Each arm of a spraying drone folds sideways at a hinge. This is the moving half, at the end of the arm's tube.

Datum: tube axis at the butt face; x along the arm, y toward the pin.
- Carbon tube, 40 mm outside, 36 inside, starting at x = 14. An M4 screw through the top of its wall, at x = 30, clocks it to this half.
- Vertical 8 mm pin at y = 34, in two bushes 10 mm outside and 10 long. The fork's cheeks are 22 mm apart, with washers of 1 and 0.8 mm.
- A 5 mm stop dowel stands 14 mm from the pin and ends the fold; it then lies at x = 0, y = 48 in this half's axes.
- An M8 swing bolt lies along x at y = -35. Its nut has a nose 13.8 mm across and 2 high, and must not slip off sideways.
- A 14 mm conduit and an 8 mm hose pass through, 4 mm above and 8.5 below the axis.
- 240 N of lift, 680 mm out.
- The same piece serves left and right. 960 a year.

Lift brings 240 N x 0.68 m = 163 N m. A hollow spigot, 35.9 mm outside and 40 long, is bonded into the tube. Its 29 mm bore passes conduit and hose. At the holes for its clocking screw it would see about 70 MPa even if it carried everything, so 6061-T6 will do.

The tongue is 20 mm high and nearly fills the fork with its washers. A half-round notch over its whole height beds on the stop dowel.

The lock's slot is open at its end, so the bolt can swing in. A well, 14 mm across and 1.5 deep, catches the nut's nose. Beyond y = -12 the butt face is cut back by 0.5 mm: the bolt then levers over the remaining face and pulls the pin tight, which takes up its play.

Top and bottom are alike, so the piece turns over for the other side. It is milled from both ends, then reamed for the bushes.

The part in CadQuery (millimetres):

```python
"""Hinge knuckle."""

import cadquery as cq

TUBE_BORE = 36
HINGE_D = 55
HINGE_FLAT = 21
HINGE_BORE = 29
HINGE_MOUTH_R = 4
HINGE_R = 3
KNUCKLE_T = 14
SPIGOT_D, SPIGOT_L, RIVET_IN = TUBE_BORE - 0.1, 40, 16
PIN_Y = 34
EYE_R = 10
TONGUE = 20
BUSH_D = 10
STOP_D = 5
STOP_R = 14
FORK_END = PIN_Y + 17
LOCK_Y = -35
LOCK_D = 8
LOCK_LUG, LOCK_PLAY, BUTT_RELIEF, BUTT_RELIEF_Y = 12, 0.4, 0.5, -12
LOCK_WELL = (14, 1.5)
KNUCKLE_RIVET_X = KNUCKLE_T + RIVET_IN


def rounded(length, width, y):
    return (
        cq.Workplane("YZ")
        .center(y, 0)
        .rect(length, width)
        .extrude(KNUCKLE_T)
        .edges("|X")
        .fillet(HINGE_R)
    )


def lock_lug():
    return rounded(LOCK_LUG - LOCK_Y, 2 * LOCK_LUG, (LOCK_Y - LOCK_LUG) / 2)


def lock_slot(floor, width):
    """Open toward the lug's end, and so far in from the bolt's axis."""
    return rounded(HINGE_D, width + LOCK_PLAY, LOCK_Y + floor - HINGE_D / 2)


def knuckle_block():
    """A disc with a tongue on one side and the lock's lug on the other."""
    flat = (
        cq.Workplane("YZ")
        .center(HINGE_FLAT + HINGE_D / 2, 0)
        .rect(HINGE_D, HINGE_D)
        .extrude(KNUCKLE_T)
    )
    tongue = (
        cq.Workplane("YZ")
        .center(FORK_END / 2, 0)
        .rect(FORK_END, TONGUE)
        .extrude(KNUCKLE_T)
    )
    return (
        cq.Workplane("YZ")
        .circle(HINGE_D / 2)
        .extrude(KNUCKLE_T)
        .cut(flat)
        .union(tongue)
        .union(lock_lug())
        .edges("|X")
        .filter(lambda e: abs(e.Center().y) < HINGE_D / 2 and abs(e.Center().z) < LOCK_LUG + 1)
        .fillet(HINGE_R)
        .cut(lock_slot(LOCK_D / 2, LOCK_D))
    )


# Block, eye, spigot and bore
eye = cq.Workplane("XY").center(0, PIN_Y).circle(EYE_R).extrude(TONGUE / 2, both=True)
spigot = cq.Workplane("YZ", origin=(KNUCKLE_T, 0, 0)).circle(SPIGOT_D / 2).extrude(SPIGOT_L)
bore = cq.Workplane("YZ").circle(HINGE_BORE / 2).extrude(KNUCKLE_T + SPIGOT_L)

knuckle = (
    knuckle_block()
    .union(eye)
    .union(spigot)
    .cut(bore)
    .faces(">X")
    .edges()
    .chamfer(0.8)
    .edges("%CIRCLE")
    .filter(lambda e: abs(e.radius() - HINGE_BORE / 2) < 0.01 and abs(e.Center().x) < 0.01)
    .fillet(HINGE_MOUTH_R)
)

relief = cq.Workplane("XY").box(2 * BUTT_RELIEF, HINGE_D, HINGE_D).translate((0, BUTT_RELIEF_Y - HINGE_D / 2, 0))
stop = cq.Workplane("XY").center(0, PIN_Y + STOP_R).circle(STOP_D / 2).extrude(TONGUE / 2, both=True)
bush_hole = cq.Workplane("XY").center(0, PIN_Y).circle(BUSH_D / 2).extrude(TONGUE / 2, both=True)
lock_nut_well = (
    cq.Workplane("YZ", origin=(KNUCKLE_T, LOCK_Y, 0))
    .circle(LOCK_WELL[0] / 2)
    .extrude(-LOCK_WELL[1])
)
rivet_holes = cq.Workplane("XY").center(KNUCKLE_RIVET_X, 0).circle(4 / 2).extrude(SPIGOT_D / 2, both=True)

result = knuckle.cut(relief).cut(stop).cut(bush_hole).cut(lock_nut_well).cut(rivet_holes)
```
